Two thin cords hold up the shoulder straps of an exoskeleton harness so that the wearer can slip into them, and they need an anchor on top of the spine tube. From the tube's upper end and axis: the tube is 25.4 mm outside and 23.0 mm inside, and each 2 mm cord runs to a strap point 23 mm higher, 74 mm forward and 78 mm to its side. The straps tug with up to 20 N in all; clamp rings must still slide off over the tube's end, and the yearly need is 200.

The anchor must stand above the strap points so that the cords lift, and it must not be wider than the tube. A round post turned from polyurethane rod of 95 Shore A does both, and weighs about 30 g.

A 22.9 mm plug goes 12 mm into the tube, with 0.05 mm a side for adhesive. Both faces are roughened, and the adhesive is a polyurethane one, which bonds to the post and the tube. The plug is solid: an 18 mm bore would save only 3 g and let the stem's foot yield. The 3 mm collar that sits on the tube's end is 25.4 mm across, flush with the tube, so clamp rings pass. Both its edges are bevelled by 0.8 mm, so it touches the inner 0.4 mm of the tube's 1.2 mm wall and leaves a small groove at the joint.

Above it stands a 20 mm stem. Its cross hole lies 59 mm over the tube's end, 36 mm above the strap points. With 20 N there, the stem's root sees 20 × 56 / 785 = 1.4 MPa. The hole is 3.5 mm: two soft 2 mm cords fill 6.3 of its 9.6 mm² once they press together. It runs fore and aft, and the cords turn by about 53° over its front edge. A sharp edge would fray them, so both mouths have a smooth 0.8 mm bevel, of which 0.5 mm is left at the sides, where the stem rounds away. The stem's top edge is bevelled by 0.8 mm, since it stands near the wearer's neck. On a stiff 9 mm stem that would not be enough: its end would keep a flat of only 7.4 mm, which can injure neck or head in a backward fall. A soft cap would be squashed flat over it, so the post itself gives way. Its polyurethane has a modulus of about 40 MPa, and the 20 mm stem has a second moment of area of 7854 mm⁴. With 20 N at the cross hole this stem bends by 20 × 56³ / (3 × 40 × 7854) = 4 mm, so the cords still lift; pressed on its end, it folds at about π² × 40 × 7854 / (4 × 63²) = 195 N, which its 18.4 mm flat spreads to 0.7 MPa. Clamp rings still pass.

The model, in CadQuery:

```python
"""Mast."""

import cadquery as cq

SHOWN_EDGE = 0.8
MAST = [(22.9, -12, 0), (25.4, 0, 3), (20, 3, 66)]  # polyurethane of 95 Shore A, which folds under neck or head in a fall
MAST_EYE = (3.5, 59)
EYE_BEVEL = 0.8  # 0.5 is left at the sides, where the stem rounds away


def disc(d, z0, z1):
    return cq.Workplane("XY", origin=(0, 0, z0)).circle(d / 2).extrude(z1 - z0)


foot, collar, stem = (disc(*step) for step in MAST)
mast = (
    foot.faces("<Z").edges().chamfer(SHOWN_EDGE)
    .union(collar.faces("<Z or >Z").edges().chamfer(SHOWN_EDGE))
    .union(stem.faces(">Z").edges().chamfer(SHOWN_EDGE))
)

eye = cq.Workplane("YZ").center(0, MAST_EYE[1]).circle(MAST_EYE[0] / 2).extrude(12, both=True)
mast = mast.cut(eye)

end = MAST[-1][0] / 2 - EYE_BEVEL
for s in (-1, 1):  # the cords turn over the front bevel
    bevel = cq.Solid.makeCone(
        MAST_EYE[0] / 2 + 2,
        MAST_EYE[0] / 2 - 1,
        3,
        pnt=cq.Vector(s * (end + 2), 0, MAST_EYE[1]),
        dir=cq.Vector(-s, 0, 0),
    )
    mast = mast.cut(cq.Workplane(obj=bevel))

result = mast
```
